This is the left wall of a rover's box frame, which holds circuit boards that people must see and reach. Datum: outer face, lower front corner; x back, z up, y inward.

The end walls' outer faces are 152 mm apart. Each end wall is a channel 56 mm high, with flanges reaching 10 mm in. It fastens to this wall above and below by vertical M3 screws at x = 5.5 and 146.5, y = 21. A 3 mm floor plate rests inside at the bottom from x = 10.2 to 141.8, with an M3 screw at (136, y 16).

A leg bolts to the outside with two M3 screws at x = 15.5 and 53.5, z = 5.5. Their nuts are out of a spanner's reach later. A third leg screw comes down through the floor at (24, y 12). The wheel can load the leg with 4.9 N, 60 mm outside this wall. Indoor use, fine dust; two a year.

A thin wall with flanges on one side prints well on its outer face: the flanges then stand upright and need no support. I choose PETG by filament printing, which costs no tooling for two walls a year.

The wall is 2 mm thick and 60 mm high, so 56 mm remains between its flanges for the end walls. A rim 6.5 mm wide runs along top and bottom to stiffen it. At the ends the rim widens to tabs, 29 mm from the outer face, which take the screws at y = 21; 6 mm gussets ease the corners.

Below, the tabs lengthen into seats of 33 mm at the front and 21 mm at the rear. These carry the floor and take its screw and the leg's third screw, so the leg's moment goes into the floor and not only into the wall.

Two windows of 51 × 35 mm, with a 16 mm post between, give sight and reach. The leg's lock nuts drop from above into slots that keep them from turning.

The model, in build123d:

```python
"""Left side. Side wall with two windows and a flange above and below. Outer face on y = 0, flanges toward +y."""

from build123d import *

M3_CLEAR = 3.4
LEAD_IN = 0.4
TRAP_FLATS, TRAP_W, TRAP_H, TRAP_MOUTH = 5.7, 10, 5.2, 2.2  # an M3 lock nut is pushed into this slot, which keeps it
TRAP_LIP_Z, TRAP_LIP, TRAP_SHOULDER = 3.8, 1, 2
BODY_L, BODY_W, BODY_H = 152, 100, 60
WALL = 2
FRAME_EDGE_R = 1.5
RIM_W = 6.5
TAB_L, TAB_W = 10, 29
GUSSET = 6
PAD_X, PAD_L, PAD_W = 96, 18, 17
PAD_HOLE_PITCH, PAD_HOLE_IN = 16, 10
WINDOW_L, WINDOW_H, WINDOW_R, POST_W = 51, 35, 3, 16
SPARE_HOLE_D, SPARE_HOLE_IN = 3, 7.5
TAB_SCREW_X, TAB_SCREW_Y = 5.5, 29
FRONT_SEAT_L, REAR_SEAT_L = 33, 21  # under the floor, as wide as the tabs
FLOOR_SCREW_X, FLOOR_SCREW_Y = 16, 34
FLOOR_SCREWS = [(BODY_L - FLOOR_SCREW_X, y) for y in (-FLOOR_SCREW_Y, FLOOR_SCREW_Y)]
LEG_SCREW_XS, LEG_SCREW_Z = (15.5, 53.5), 5.5
LEDGE_X = 24
LEDGE_SCREW_Y = 38
LEDGE_SCREWS = [(LEDGE_X, y) for y in (-LEDGE_SCREW_Y, LEDGE_SCREW_Y)]


def nut_way(flats):
    """Plan of a slot that is open toward +y and ends in a nut's corner."""
    with BuildSketch(mode=Mode.PRIVATE) as way:
        RegularPolygon(flats / 2, 6, major_radius=False, rotation=30)
        Rectangle(flats, TRAP_W, align=(Align.CENTER, Align.MIN))
    return way.sketch


def nut_trap(back):
    """A lock nut slides in from +y and stands on z = 0: the cheeks keep it from turning, the lips from falling or being pushed out by its screw."""
    slot, throat = nut_way(TRAP_FLATS), nut_way(TRAP_FLATS - 2 * TRAP_LIP)
    with BuildPart(mode=Mode.PRIVATE) as trap:
        with BuildSketch(Plane.XZ.offset(back)) as section:
            Rectangle(TRAP_W, TRAP_H, align=(Align.CENTER, Align.MIN))
            chamfer(section.vertices().group_by(Axis.Y)[-1], TRAP_SHOULDER)
        extrude(amount=-back - TRAP_MOUTH)
        with BuildSketch():
            add(slot)
            with Locations((0, TRAP_MOUTH)):
                Trapezoid(TRAP_FLATS + 2 * LEAD_IN, LEAD_IN, 45, rotation=180, align=(Align.CENTER, Align.MIN))
        extrude(amount=TRAP_LIP_Z, mode=Mode.SUBTRACT)
        loft([Pos(0, 0, TRAP_LIP_Z) * slot, Pos(0, 0, TRAP_LIP_Z + TRAP_LIP) * throat], ruled=True, mode=Mode.SUBTRACT)
        extrude(throat, amount=TRAP_H, mode=Mode.SUBTRACT)
    return trap.part


tab_hole_y, slope, trap = BODY_W / 2 - TAB_SCREW_Y, PAD_W - RIM_W, nut_trap(LEG_SCREW_Z - WALL)
with BuildSketch() as rim:
    Rectangle(BODY_L, RIM_W, align=Align.MIN)
    for x, way in ((0, 1), (BODY_L, -1)):
        corners = [(0, 0), (TAB_L + GUSSET, 0), (TAB_L + GUSSET, RIM_W), (TAB_L, RIM_W + GUSSET), (TAB_L, TAB_W), (0, TAB_W)]
        Polygon(*[(x + way * u, v) for u, v in corners[::way]], align=None)
    with Locations((PAD_X, RIM_W)):
        Trapezoid(PAD_L + 2 * slope, slope, 45, align=(Align.CENTER, Align.MIN))
with BuildPart() as side:
    Box(BODY_L, WALL, BODY_H, align=Align.MIN)
    with BuildSketch(Plane.XY, Plane.XY.offset(BODY_H - WALL)):
        add(rim.sketch)
    extrude(amount=WALL)
    # seats for the floor
    with BuildSketch():
        Rectangle(FRONT_SEAT_L, TAB_W, align=Align.MIN)
        with Locations((BODY_L, 0)):
            Rectangle(REAR_SEAT_L, TAB_W, align=(Align.MAX, Align.MIN))
    extrude(amount=WALL)
    fillet(side.faces().sort_by(Axis.Y)[0].edges(), FRAME_EDGE_R)
    # windows, spare holes and leg screws
    with BuildSketch(Plane.XZ):
        with Locations((BODY_L / 2, BODY_H / 2)):
            with GridLocations(WINDOW_L + POST_W, 0, 2, 1):
                RectangleRounded(WINDOW_L, WINDOW_H, WINDOW_R)
            with GridLocations(BODY_L - 2 * SPARE_HOLE_IN, BODY_H - 2 * SPARE_HOLE_IN, 2, 2):
                Circle(SPARE_HOLE_D / 2)
        with Locations(*[(x, LEG_SCREW_Z) for x in LEG_SCREW_XS]):
            Circle(M3_CLEAR / 2)
    extrude(amount=-WALL, mode=Mode.SUBTRACT)
    # holes through tabs and pads
    with BuildSketch():
        with Locations((TAB_SCREW_X, tab_hole_y), (BODY_L - TAB_SCREW_X, tab_hole_y)):
            Circle(M3_CLEAR / 2)
        with Locations((PAD_X, PAD_HOLE_IN)), GridLocations(PAD_HOLE_PITCH, 0, 2, 1):
            Circle(SPARE_HOLE_D / 2)
    extrude(amount=BODY_H, mode=Mode.SUBTRACT)
    with BuildSketch():
        with Locations(*[(x, BODY_W / 2 + y) for x, y in (LEDGE_SCREWS[0], FLOOR_SCREWS[0])]):
            Circle(M3_CLEAR / 2)
    extrude(amount=WALL, mode=Mode.SUBTRACT)
    # traps for the legs' nuts, open upward
    with Locations(*[Location((x, WALL, LEG_SCREW_Z), (90, 180, 0)) for x in LEG_SCREW_XS]):
        add(trap)

result = side.part
```
